- Two of these form a robot arm's Y-shaped outer link: wide at the elbow, narrow at the claw. 80 a year.
- Datum: elbow axis (x 0), on the link's centreline.
- Elbow end: welded steel cross tube, 30 mm square, front face at x 15. This part lands on it 92 mm off centre.
- A steel tie joins the pair at x 290, and passes their load to a centre beam that runs from there back to the elbow.
- Claw end: a 10 mm plate on the centreline is clamped between the pair by M8 bolts at x 625 and 680.
- Small fittings: one lamp for the pair, on an upright M6 screw at x 118; a cable clip on each tube, on an M4 screw at x 650, on the outer side.
- Load, shared by the pair: 157 N at x 1,005 and 60 N at x 870, downward.
- Outdoors.

Both sides of the Y can be one part if it is symmetrical top to bottom, so a single bending program and drilling jig serve all 80. The price is an unused lamp hole in one tube of each pair.

I bend it from S355 square tube, 25 × 25 × 2, whose flat sides suit both the welds and the clamped plate. At the tie the pair carries 157 × 0.715 + 60 × 0.58 = 147 N m. Half of that over 1,268 mm³ is 58 MPa.

The tube leaves the elbow straight, so its end is cut square. It then runs inward at 11.4°, and is straight again from about x 460 to 700, with its inner face 5 mm off centre against the plate. Both bends have a 100 mm radius, four times the tube's width, which keeps the walls from creasing.

Bolts would crush a hollow tube. Their holes are 12.2 mm, to take welded-in sleeves.

The part in CadQuery (millimetres):

```python
"""Boom tube. Turned over, the same tube makes the other side of the Y."""

from math import atan2, cos, degrees, radians, sin, tan
import cadquery as cq

TUBE = 25
TUBE_WALL = 2
BOOM_L = 700
ROOT_TUBE = 30
WRIST_T = 10
BOOM_PATH, BOOM_BEND = [(ROOT_TUBE / 2, 92), (80, 92), (450, (TUBE + WRIST_T) / 2), (BOOM_L, (TUBE + WRIST_T) / 2)], 100
BOOM_SPLAY = degrees(atan2(BOOM_PATH[1][1] - BOOM_PATH[2][1], BOOM_PATH[2][0] - BOOM_PATH[1][0]))
WRIST_BOLTS = (625, 680)
SLEEVE_HOLE = 12.2
PILOT_AT = (118, BOOM_PATH[1][1] - (118 - BOOM_PATH[1][0]) * tan(radians(BOOM_SPLAY)))
LOOP_CLIP = (7.5, 1, 10, 4)
LOOP_CLIP_AT = 650
CLEAR = {3: 3.4, 4: 4.5, 5: 5.5, 6: 6.6, 8: 9, 10: 11, 16: 16.5, 40: 40.5}

# Each bend starts and ends this far from its corner
setback = BOOM_BEND * tan(radians(BOOM_SPLAY / 2))
dx, dz = setback * cos(radians(BOOM_SPLAY)), setback * sin(radians(BOOM_SPLAY))
start, upper, lower, end = BOOM_PATH

line = (
    cq.Workplane("XZ")
    .moveTo(*start)
    .lineTo(upper[0] - setback, upper[1])
    .tangentArcPoint((upper[0] + dx, upper[1] - dz), relative=False)
    .lineTo(lower[0] - dx, lower[1] + dz)
    .tangentArcPoint((lower[0] + setback, lower[1]), relative=False)
    .lineTo(*end)
    .wire()
)

section = (
    cq.Sketch()
    .rect(TUBE, TUBE)
    .vertices()
    .fillet(TUBE_WALL)
    .reset()
    .rect(TUBE - 2 * TUBE_WALL, TUBE - 2 * TUBE_WALL, mode="s")
)

wrist_holes = (
    cq.Workplane("XY")
    .pushPoints([(x, 0) for x in WRIST_BOLTS])
    .circle(SLEEVE_HOLE / 2)
    .extrude(WRIST_T + TUBE)
)
pilot_hole = cq.Workplane("XZ").moveTo(*PILOT_AT).circle(CLEAR[6] / 2).extrude(TUBE, both=True)
loop_clip_hole = (
    cq.Workplane("XY", origin=(LOOP_CLIP_AT, 0, WRIST_T / 2 + TUBE))
    .circle(LOOP_CLIP[3] / 2)
    .extrude(-TUBE_WALL)
)

tube = (
    cq.Workplane("YZ", origin=(start[0], 0, start[1]))
    .placeSketch(section)
    .sweep(line)
    .cut(wrist_holes)
    .cut(pilot_hole)
    .cut(loop_clip_hole)
)

result = tube
```
